The front legs of a small cargo aircraft are one springy bow that passes under the belly. Two metal spacers hold it off the skin and carry the bolts' clamping force. This piece fills and fairs the gap, and steadies the spacers sideways.
- Axes: x to port, y aft, z up.
- Bow at y -495: 42 mm wide, flat for 50 mm each side of the centre, top face at z -204.4.
- Spacers: 12 mm across, upright, at x ±40, from the bow up through the skin.
- Belly skin, y: half width/top/bottom: -647: 181/20/-126; -517: 239/103/-171; -337: 258/179/-206; superellipse sections, exponent 2.6, widest at 42 % of height. Beside the keel the skin lies up to 0.9 mm higher than that, in a shallow vee. The glued seam of the two shells runs along the keel; other parts bonded across it leave 0.6 mm for its bead.
- Spray, grit, and the bow flexing at each landing.
- Quantity: 50 a year.

The clamping force goes through the spacers, so this piece can be light. Its upper face must follow a belly that curves both ways, which powder printing in PA12 gives without a mould.

It is a hollow box that widens upward, from 96 x 49 mm at the bow towards the belly, where it is cut to the skin with 0.1 mm left for adhesive. Where the front and rear walls cross the keel's seam, a notch 6 mm wide leaves 0.6 mm for its bead. With the 0.1 mm alone, a bead that high would hold the saddle 0.5 mm too low, down on the bow.

The 96 mm stays within the flat of the bow, clear of its curves. But the flat bends too: it rocks on the spacers, and 350 N at each foot, a quarter of 47 kg at 3 g, lifts it by about 0.2 mm at the saddle's ends. If the channel's floor touched the bow, such a landing would push the saddle against the skin, and a saddle printed too high would take clamping force as well. So the floor lies 0.5 mm above the bow, which leaves 0.3 mm for errors in printing and bonding. Soft foam tape 1 mm thick, stuck to the saddle only, closes the gap along its edges against grit. In the same landing the bow sags by about 0.4 mm midway between the spacers, which the foam follows; silicone in so thin a layer would hardly give, and would pass the load on to the saddle. The channel is 42.4 mm wide and 3.5 mm deep; its sides reach 3 mm down the bow and keep it square.

The floor is 2 mm thick and the walls are about the same. Round each spacer stands a sleeve 16 mm across with a 12.3 mm hole, which steadies the spacer from 0.5 mm above the bow up to the skin.

The part in CadQuery (millimetres):

```python
"""Front saddle."""

import math
import cadquery as cq

POD_ROWS = [  # station, half width, top, bottom
    (-757, 0, -82, -82), (-717, 113, -33, -98), (-647, 181, 20, -126), (-517, 239, 103, -171), (-337, 258, 179, -206), (-117, 239, 223, -207),
    (123, 192, 233, -172), (383, 133, 218, -106), (643, 82, 187, -29), (883, 43, 149, 42), (1093, 13, 117, 94)]
NOSE, TAIL = POD_ROWS[0][0], POD_ROWS[-1][0]
FULLNESS, WAIST = 2.6, 0.42  # the section's exponent, and the height of its widest line
VEE = 0.026  # the slope at keel and crest is the shells' draft
BOND = 0.1
BOW_LADDER, BOW_STRIP = 8, 1.2  # each bow is a ladder, bonded between two strips
BOW_THICK = BOW_LADDER + 2 * (BOW_STRIP + BOND)
BOW_CROWN = 42
BOW_BOLT = 40
BOWS = {  # station, underside of the crown and of the foot, half of the flat crown, (radius, angle) of each arc
    "front": (-495, -215, -480, 50, [(600, 43)]),
    "rear": (262, -185, -586, 50, [(90, 29), (1250, 17)])}
GEAR_SPACER = (6.4, 12, 45)


def sin(a):
    return math.sin(math.radians(a))


def cos(a):
    return math.cos(math.radians(a))


def rect(w, h, r, y, z):
    return cq.Sketch().rect(w, h).vertices().fillet(r).reset().moved(cq.Location((0, y, z)))


def spline(xs, ys):
    """The natural cubic spline through the values, as a function."""
    steps, bends = [b - a for a, b in zip(xs, xs[1:])], [0.0] * len(xs)
    for _ in range(40):
        for i in range(1, len(steps)):
            kink = (ys[i + 1] - ys[i]) / steps[i] - (ys[i] - ys[i - 1]) / steps[i - 1]
            bends[i] = (6 * kink - steps[i - 1] * bends[i - 1] - steps[i] * bends[i + 1]) / (2 * (steps[i - 1] + steps[i]))

    def value(x):
        i = sum(knot <= x for knot in xs[1:-1])
        a, b = (xs[i + 1] - x) / steps[i], (x - xs[i]) / steps[i]
        return a * ys[i] + b * ys[i + 1] + ((a ** 3 - a) * bends[i] + (b ** 3 - b) * bends[i + 1]) * steps[i] ** 2 / 6
    return value


POD_LINES = [spline([math.sqrt(r[0] - NOSE) for r in POD_ROWS], [r[k] for r in POD_ROWS]) for k in (1, 2, 3)]


def skin_point(u, angle):
    half, top, bottom = (f(u) for f in POD_LINES)
    c, s = cos(angle), sin(angle)
    r = (abs(c) ** FULLNESS + abs(s) ** FULLNESS) ** (-1 / FULLNESS)
    vee = math.copysign(VEE * half * abs(r * c) * (1 - abs(r * c)) ** 2, -s)
    return cq.Vector(half * r * c, NOSE + u * u, bottom + (top - bottom) * (WAIST + (1 - WAIST if s > 0 else WAIST) * r * s) + vee)


def skin_points(y, inset):
    """The port half of the section at y, this far under the skin, from keel to crest."""
    points = []
    for k in range(17):
        angle, u = -90 + 11.25 * k, math.sqrt(max(y - NOSE, 0.1))
        for _ in range(8):
            p = skin_point(u, angle)
            normal = (skin_point(u + 0.01, angle) - p).cross(skin_point(u, angle + 0.05) - skin_point(u, angle - 0.05)).normalized()
            u = math.sqrt(max(y + inset * normal.y - NOSE, 0.01))
        q = p - normal * inset
        points.append(cq.Vector(q.x if 0 < k < 16 else 0, y, q.z))
    return points


def skin_curve(points):
    ends = [cq.Vector(1, 0, VEE) * points[1].x, cq.Vector(-1, 0, VEE) * points[-2].x]
    port = cq.Edge.makeSpline(points, tangents=ends, parameters=[float(k) for k in range(len(points))], scale=False)
    return cq.Wire.assembleEdges([port, port.mirror("YZ")])


def hull_stations(inset):
    reach = math.sqrt(TAIL - NOSE - inset)
    return [NOSE + inset + (0.55 + (reach - 0.55) * k / 26) ** 2 for k in range(27)]


def hull(inset):
    return cq.Workplane(obj=cq.Solid.makeLoft([skin_curve(skin_points(y, inset)) for y in hull_stations(inset)]))


which = "front"

y, crown = BOWS[which][:2]
seat, wide, spacers = crown + BOW_THICK, 2 * BOWS[which][3] - 4, [(BOW_BOLT, y), (-BOW_BOLT, y)]
floor = seat + 0.5  # clear of the bow, which bends at each landing; foam tape closes the gap

posts = cq.Workplane(origin=(0, 0, seat)).pushPoints(spacers).circle(GEAR_SPACER[1] / 2 + 2).extrude(60)
room = (
    cq.Workplane()
    .placeSketch(rect(wide + 1, BOW_CROWN + 4, 4, y, floor + 2), rect(166, BOW_CROWN + 16, 12, y, seat + 56))
    .loft(ruled=True)
    .cut(posts)
)

# room for the bead of the keel's seam
bead = hull(-0.6).intersect(cq.Workplane(origin=(0, y, -200)).box(6, 100, 200))
bow = cq.Workplane(origin=(0, y, seat - 3)).rect(200, BOW_CROWN + 0.4).extrude(floor - seat + 3)
bores = cq.Workplane(origin=(0, 0, seat)).pushPoints(spacers).circle((GEAR_SPACER[1] + 0.3) / 2).extrude(60)

result = (
    cq.Workplane()
    .placeSketch(rect(wide, BOW_CROWN + 7, 5, y, seat - 3), rect(170, BOW_CROWN + 20, 14, y, seat + 55))
    .loft(ruled=True)
    .cut(hull(-BOND))
    .cut(bead)
    .cut(bow)
    .cut(room)
    .cut(bores)
)
```
